- Moves a syringe pump's pusher 1 mm a turn. Distances run from the left support's outer face, to the right.
- Half nut: M8 x 1, 60°, a short arc 12 long that travels between 10 and 113. Springs lift it into the turning or standing thread anywhere, and it should slide into mesh by itself.
- Thrust bearing 626 (bore 6, width 6) from -2 to 4; a 7 mm long M6 x 1 lock nut on its left. The load pulls the screw to the right, up to 260 N.
- Floating bearing 695 (bore 5, width 4) from 121 to 125, then a 1 mm shim.
- Pulley, bore 5, from 126 to 142; its set screw is at 129.5.
- Both bearings are slid on by hand.
- Greased, in a room where ethanol and water drip.
- 500 a year.

One bar of C45 does it, turned and threaded against the tailstock, since it is 154 mm long and only 8 mm thick. The journals are then ground between centres, and the screw is blackened.

- **Thread form:** cut to nearly the full V, 6.45 mm at the root, so the crests are only about 0.06 mm wide. A normal M8 x 1 crest is 0.125 mm wide, and the nut would land on it more often instead of sliding into mesh.
- **Left end:** an 8 mm shoulder at 4 and the lock nut hold the bearing between them. The pull's smallest section is the 4.5 mm thread relief: 260 / 15.9 = 16 MPa. The working length is in tension, so buckling is no concern.
- **Journals:** 5.99 and 4.99 mm, to slide into the bearings.
- **Right end:** 4.98 mm, with a 7 mm flat under the pulley's set screw, so that a burr there can't jam the pulley.

CAD program (build123d, mm):

```python
"""Lead screw."""

import math
from build123d import *

LEFT_X = -41
RIGHT_X = 76
RIGHT_T = 8
LEAD_D, LEAD_PITCH, FLANK = 8, 1, 30
LEAD_ROOT, ROOT_W = 6.45, 0.05  # cut to the full V, pitch diameter 7.23 (6g): the pointed crests guide the half nut into mesh
THRUST_W = 6
THRUST_BORE = 6
THRUST_SEAT = 4
BEARING_W = 4
BEARING_BORE = 5
SHIM_T = 1
LEFT_JOURNAL, RIGHT_JOURNAL = (bore - 0.01 for bore in (THRUST_BORE, BEARING_BORE))  # both bearings slide on by hand
THRUST_END = THRUST_SEAT - THRUST_W
NUT_END = -11
NUT_RELIEF = (THRUST_END - 1.5, THRUST_END + 0.5)
NUT_RELIEF_D = 4.5
LEAD_RELIEF, LEAD_RELIEF_D, LEAD_END = (5, 7), 6.3, RIGHT_X + RIGHT_T - BEARING_W - LEFT_X
PULLEY_X, PULLEY_L, PULLEY_SEAT_D, FLAT = RIGHT_X + RIGHT_T + SHIM_T, 16, 4.98, 2
LEAD_TIP = PULLEY_X + PULLEY_L + 1 - LEFT_X


def steps(*corners):
    """Half the section of a turned piece, from (diameter, z) corners."""
    with BuildSketch(Plane.XZ) as section:
        Polygon(*[(d / 2, z) for d, z in corners], align=None)
    return section.sketch


LEAD_PROFILE = [(NUT_RELIEF_D, NUT_END), (THRUST_BORE, NUT_END + 0.75), (THRUST_BORE, NUT_RELIEF[0]), (NUT_RELIEF_D, NUT_RELIEF[0]), (NUT_RELIEF_D, NUT_RELIEF[1]),
                (LEFT_JOURNAL, NUT_RELIEF[1]), (LEFT_JOURNAL, THRUST_SEAT), (LEAD_D, THRUST_SEAT),
                (LEAD_D, LEAD_RELIEF[0]), (LEAD_RELIEF_D, LEAD_RELIEF[0]), (LEAD_RELIEF_D, LEAD_RELIEF[1]), (LEAD_D, LEAD_RELIEF[1]),
                (LEAD_D, LEAD_END - 0.85), (LEAD_RELIEF_D, LEAD_END), (RIGHT_JOURNAL, LEAD_END), (RIGHT_JOURNAL, LEAD_END + BEARING_W + 0.5),
                (PULLEY_SEAT_D, LEAD_END + BEARING_W + 0.6), (PULLEY_SEAT_D, LEAD_TIP - 0.5), (PULLEY_SEAT_D - 1, LEAD_TIP)]
LEAD_FLAT = (PULLEY_X - LEFT_X, PULLEY_X - LEFT_X + 7)
CENTRE_D, CENTRE_L = 1.7, 1.5


def thread_turn(root, depth):
    """One turn of the feed thread's groove, from its root outward, or inward if the depth is negative."""
    mouth = ROOT_W + 2 * abs(depth) * math.tan(math.radians(FLANK))
    with BuildPart() as turn:
        sweep(steps((root, -ROOT_W / 2), (root + 2 * depth, -mouth / 2), (root + 2 * depth, mouth / 2), (root, ROOT_W / 2)), Edge.make_helix(LEAD_PITCH, LEAD_PITCH, root / 2), is_frenet=True)
    return turn.part


groove = thread_turn(LEAD_ROOT, 0.8)
with BuildPart() as screw:
    revolve(steps((0, NUT_END + CENTRE_L), (CENTRE_D, NUT_END), *LEAD_PROFILE, (CENTRE_D, LEAD_TIP), (0, LEAD_TIP - CENTRE_L)), Axis.Z)
    with Locations([(0, 0, z) for z in range(LEAD_RELIEF[1] - LEAD_PITCH, LEAD_END + LEAD_PITCH, LEAD_PITCH)]):
        add(groove, mode=Mode.SUBTRACT)
    with Locations((-FLAT, 0, LEAD_FLAT[0])):
        Box(LEAD_D, LEAD_D, LEAD_FLAT[1] - LEAD_FLAT[0], align=(Align.MAX, Align.CENTER, Align.MIN), mode=Mode.SUBTRACT)

result = screw.part
```
